- Function: holds two thin rods, which carry a 24 mg camera, to the small rocker that turns it.
- Datum: centre of the rocker's end, at the arm's mid height; x along the rods, z up, in mm.
- Rocker: with its films it is 0.165 thick. A tab 1.7 high stands out 0.3 from shoulders that reach to z = ±1.3.
- Rods: 0.3 in diameter, parallel to x, at z = 1.45 and z = −1.25, lying on the face away from the rocker. They end at x = 0.57.
- Camera: its mass is centred about 4.5 ahead of the pan axis.
- Torque: 14 µN m at most, with the head held.
- The head swings ±30°, so the part should be light and narrow.
- Yearly need: 20. Dry air.

The rocker's end is only 0.165 mm thick, far too narrow to glue rods to. This plate gives them a face square to it: 0.9 × 3.1 mm, laser-cut from 0.2 mm phenolic laminate.

A slot of 0.315 × 1.85 mm slips over the rocker's tab with 0.15 mm of play for setting it straight. The plate then stands on the rocker's shoulders, which overlap it by 0.375 mm above and below the slot. The tab comes through by 0.1 mm, enough for glue.

The rods are centred on z = 0.1, so I raise the plate's outline by the same 0.1 mm and leave the slot on the datum. Each rod is bedded along the full 0.9 mm of width, with 0.05 mm of plate outside it. That length keeps the rods parallel while the glue sets, and it is short enough for the head to swing.

CAD program (CadQuery, mm):

```python
"""Rocker web. Stands on the rocker's shoulders, and carries the rods.

Drawn flat: y here is the brief's z (up), and z here runs through the plate, from the shoulders at 0 to the rods' face.
"""

import cadquery as cq

plate_t = 0.2
hinge_t = 0.0075
bond_t = 0.0125  # half-mil sheet adhesive between a flexure film and what it carries
seat = hinge_t / 2 + bond_t
slot_play = 0.15  # of every cut slot and hole; what stands in it is set in a jig and glued
corner_r = 0.1
arm_z = 7.8
rocker_t = 0.125
crank = rocker_t + 2 * seat  # the two films lie on the two faces of the rocker
root_h = 1.7
frame_h = root_h
web_w = 0.9
web_h = 3.1
rod_z = 7.9

slot = (
    cq.Workplane("XY")
    .rect(crank + hinge_t + slot_play, frame_h + slot_play)
    .extrude(plate_t)
    .edges("|Z")
    .fillet(corner_r)
)

web = (
    cq.Workplane("XY")
    .center(0, rod_z - arm_z)
    .rect(web_w, web_h)
    .extrude(plate_t)
    .edges("|Z")
    .fillet(corner_r)
    .cut(slot)
)

result = web
```
